A robot car rests its nose on a small free-turning roller. Please design what carries that roller under the circuit board.

Datum: board underside z = 0, roller axis x = 0, car's middle y = 0, with x to the rear. The axis is at z = -8.9 and the floor at -14.9. The acetal roller is 12 across at the middle and narrows evenly to 4 at y = ±11. From there, 2.5 mm stub axles run to y = ±14. The board is 1.6 thick and has 2.4 mm holes at x = 0, y = ±9.5, open from above.

Line sensors hang from x = 5.5 rearward, and the board ends at x = -6.5. The roller bears 1.2 N and is dragged sideways in turns with about 0.25 N. It must go in and come out from below by hand, for cleaning. 20,000 a year.

The roller has to snap in by hand, so the material must bend: nylon 6, moulded with the pull square to the board. Two slides form the openings through the forks.

Each stub sits in a 2.8 mm seat above a 1.6 mm throat. The two prongs must give 0.45 mm each. A 0.9 mm slit beside each prong frees it over about 8 mm, so at 1.9 mm thick it strains by roughly 2%. Between the slits a 3 mm post bears down on the stub, so the car's weight does not go through the prongs.

The forks are 2.8 thick and start at y = 11.3, which leaves the roller about 0.4 mm of side play each way. Screws from above cut their threads in two bosses, 4.8 deep with 1.7 mm pilots. The bosses clear the narrowing roller by 0.3 mm even at the end of its play. The base is 10 mm along x and stays ahead of the sensors.

The model, in build123d:

```python
"""Nose bracket. Seats under the board with z = 0. Each stub of the roller snaps up between two prongs, with about 15 N, and runs under a post."""

from build123d import *

BOARD_T = 1.6
BOARD_TOP = 16.5
BOARD_UNDER = BOARD_TOP - BOARD_T
DRAFT = 1
ROLLER_D = 12
ROLLER_Z = ROLLER_D / 2
FORK_Y, FORK_T, FORK_W, FORK_BELOW = 11.3, 2.8, 8.6, 2.4
FORK_SEAT, FORK_THROAT = 2.8, 1.6
FORK_POST, FORK_SLIT = 3, 0.9  # a post bears on the stub, and a slit each side frees the prongs
BRACKET_T = 1.6
NOSE_SCREW_Y, NOSE_BOSS_D, NOSE_BOSS_H, NOSE_PILOT = 9.5, 4.6, 4.8, 1.7  # the bosses clear the seated roller by 0.3, even at the end of its side play
DOWN = (Align.CENTER, Align.CENTER, Align.MAX)


def fork_window():
    """What is open through a fork, about the roller's axis: the seat, and a slit each side of the post."""
    top, slit = BOARD_UNDER - BRACKET_T - ROLLER_Z, (FORK_POST + FORK_SLIT) / 2
    with BuildSketch(mode=Mode.PRIVATE) as window:
        Circle(FORK_SEAT / 2)
        with Locations((0, FORK_SLIT / 2)):
            SlotCenterToCenter(2 * slit, FORK_SLIT)
        with Locations((0, top / 2)), GridLocations(2 * slit, 0, 2, 1):
            SlotOverall(top - 0.2, FORK_SLIT, rotation=90)
    return window.sketch


axle = ROLLER_Z - BOARD_UNDER
tip, lean = axle - FORK_BELOW, 0.2
with BuildPart() as bracket:
    with BuildSketch():
        RectangleRounded(FORK_W + 1.4, 2 * (FORK_Y + FORK_T) + 1.4, 1.5)
    extrude(amount=-BRACKET_T, taper=DRAFT)
    with BuildPart(mode=Mode.PRIVATE) as fork:
        with BuildSketch(Plane.XZ) as side:
            Polygon((-FORK_W / 2, 0), (lean - FORK_W / 2, tip), (FORK_W / 2 - lean, tip), (FORK_W / 2, 0), align=None)
            with Locations((0, axle)):
                add(fork_window(), mode=Mode.SUBTRACT)
                Rectangle(FORK_THROAT, FORK_BELOW, align=(Align.CENTER, Align.MAX), mode=Mode.SUBTRACT)
            tips = side.vertices().group_by(Axis.Y)[0].sort_by(Axis.X)
            fillet([tips[0], tips[-1]], 2)
            fillet(side.vertices().group_by(Axis.Y)[0].sort_by_distance((0, tip, 0))[:2], 0.9)  # lead-in
        extrude(amount=FORK_T, both=True)
        with BuildSketch(Plane.YZ):
            Polygon((-FORK_T / 2, 0), (0.12 - FORK_T / 2, tip), (FORK_T / 2 - 0.12, tip), (FORK_T / 2, 0), align=None)
        extrude(amount=FORK_W, both=True, mode=Mode.INTERSECT)
    with GridLocations(0, 2 * FORK_Y + FORK_T, 1, 2):
        add(fork.part)
    with GridLocations(0, 2 * NOSE_SCREW_Y, 1, 2):
        Cone(NOSE_BOSS_D / 2 - 0.1, NOSE_BOSS_D / 2, NOSE_BOSS_H, align=DOWN)
        Hole(NOSE_PILOT / 2)
        Cone(NOSE_PILOT / 2, NOSE_PILOT / 2 + 0.3, 0.5, align=DOWN, mode=Mode.SUBTRACT)  # lead-in

result = bracket.part
```
